An operator squeezes this lever to close a distant pair of jaws through a cord. A screw can then hold or tighten the grip.

The pivot, a 6 mm pin, is the datum. Angles run anticlockwise from the side where the cord comes down.
- Cord: 2 mm, its line about 20 mm from the pivot. The lever must wind in 20 mm and a little over, and anchor the cord's end. Pull up to 1 kN when locked.
- Fingers: up to 100 N, 100 mm from the pivot, at −130° when open. Squeezing turns the lever clockwise.
- Stop pin: 6 mm, 12 mm from the pivot at 90°.
- Locking screw: M6 with a hardened flat end. It advances from the −70° side on a line 13.5 mm from the pivot, toward −160°.
- Handle slot: 12.6 mm wide, open 23.5 mm to either side of the pivot.

Indoor use with gloved hands; 60 a year.

The cord winds on a round head of 20 mm radius. With the cord's own thickness, 60° of turn takes in 21 × 1.05 = 22 mm. An arc slot over the stop pin ends the travel at both ends. A 6 mm cross hole holds the cord's nipple, and a 4 mm hole leads the cord to it: the two legs of the cord's eye are 4 mm across, and would not pass a 2.5 mm hole. At 1 kN the cord turns through a right angle over the hole's mouth, where a bare edge can cut it, so the mouth is rounded to a 2 mm radius and polished.

Locked, the cord asks 1 kN × 21 mm = 21 N·m, so the screw presses with 21 / 0.0135 = 1.6 kN. It bears on a round heel of 9 mm radius, centred 14.5 mm from the pivot. Over the whole 60° that centre stays within 1 mm of the screw's line, so the screw holds at any width. The head is cut away where the screw comes in.

A hard flat point on a small round heel needs a hard metal, hence 420 stainless, which also needs no paint in the hand. The lever is milled from 12 mm plate. 420 is soft as supplied, and 1.6 kN on a flat point 4 mm wide presses the heel with about 1.2 GPa, so the lever must be hardened to about 50 HRC after milling. Sharp edges would press into the hand at 100 N, so the finger bar's are rounded to a 1 mm radius. The finger bar tapers from 12 to 7 mm; where it leaves the head, 100 N gives about 33 MPa.

The part in CadQuery (millimetres):

```python
"""Grip lever. The grip cord winds onto its round head. The arc slot ends its travel.

The knob's screw follows its heel: it holds the jaws at any width, and 1.7 N m on it tighten them to 200 N."""

from math import acos, cos, degrees, radians, sin, sqrt
import cadquery as cq

SQUEEZE = 60
SLIP = 0.1
LEVER_R = 20
LEVER_L = 100
LEVER_ANGLE = -130
LEVER_T = 12
GRIP_LOCK_ANGLE = -70
HEEL_ARM = 14.5
HEEL_R = 9
GRIP_LOCK_ARM = 13.5


def polar(r, angle):
    return r * cos(radians(angle)), r * sin(radians(angle))


def tapered(plane, length, ra, rb):
    """A lever's outline: two round ends and their tangents."""
    lean = degrees(acos((ra - rb) / length))
    (ax, ay), (bx, by) = polar(ra, lean), polar(rb, lean)
    return (
        plane.moveTo(ax, ay)
        .lineTo(length + bx, by)
        .threePointArc((length + rb, 0), (length + bx, -by))
        .lineTo(ax, -ay)
        .threePointArc((-ra, 0), (ax, ay))
        .close()
    )


along_lever = cq.Workplane("XY").transformed(rotate=(0, 0, LEVER_ANGLE))
bar = (
    tapered(along_lever, LEVER_L, 6, 3.5)
    .extrude(LEVER_T / 2, both=True)  # the finger bar,
    .faces("<Z or >Z")
    .edges()
    .fillet(1)  # rounded for the hand
)

way = GRIP_LOCK_ANGLE + SQUEEZE
flat = 3.5 - GRIP_LOCK_ARM
head = (
    cq.Workplane("XY")
    .transformed(rotate=(0, 0, way))
    .moveTo(sqrt(LEVER_R**2 - flat**2), flat)
    .threePointArc((0, LEVER_R), polar(LEVER_R, LEVER_ANGLE - way))
    .lineTo(-HEEL_R / 2, flat)
    .close()
    .extrude(LEVER_T / 2, both=True)
)
heel = (
    cq.Workplane("XY")
    .transformed(rotate=(0, 0, LEVER_ANGLE))
    .center(HEEL_ARM, 0)
    .circle(HEEL_R)
    .extrude(LEVER_T / 2, both=True)
)

start, end = 91, 89 + SQUEEZE
inner, outer = 12 - 6.4 / 2, 12 + 6.4 / 2
slot = (
    cq.Workplane("XY")
    .moveTo(*polar(outer, start))
    .threePointArc(polar(outer, (start + end) / 2), polar(outer, end))
    .tangentArcPoint(polar(inner, end), relative=False)
    .threePointArc(polar(inner, (start + end) / 2), polar(inner, start))
    .tangentArcPoint(polar(outer, start), relative=False)
    .close()
    .extrude(LEVER_T, both=True)
)

result = (
    head.union(heel)
    .union(bar)
    .cut(slot)
    .copyWorkplane(cq.Workplane("XY", origin=(0, 0, LEVER_T / 2)))
    .pushPoints([(0, 0)])
    .cskHole(6.05, 6.65, 90)
    .copyWorkplane(cq.Workplane("XY", origin=(0, 0, LEVER_T / 2)))
    .pushPoints([(11, 0)])
    .hole(6)  # for the nipple in the cord's eye
    .copyWorkplane(cq.Workplane("YZ", origin=(LEVER_R + SLIP, 0, 0)))
    .pushPoints([(0, 0)])
    .hole(4, 7 + SLIP)  # passes both legs of the eye
    .edges(cq.selectors.BoxSelector((LEVER_R - 1, -3, -3), (LEVER_R + 1, 3, 3), boundingbox=True))
    .fillet(2)  # the cord bends over this mouth, which is polished
)
```
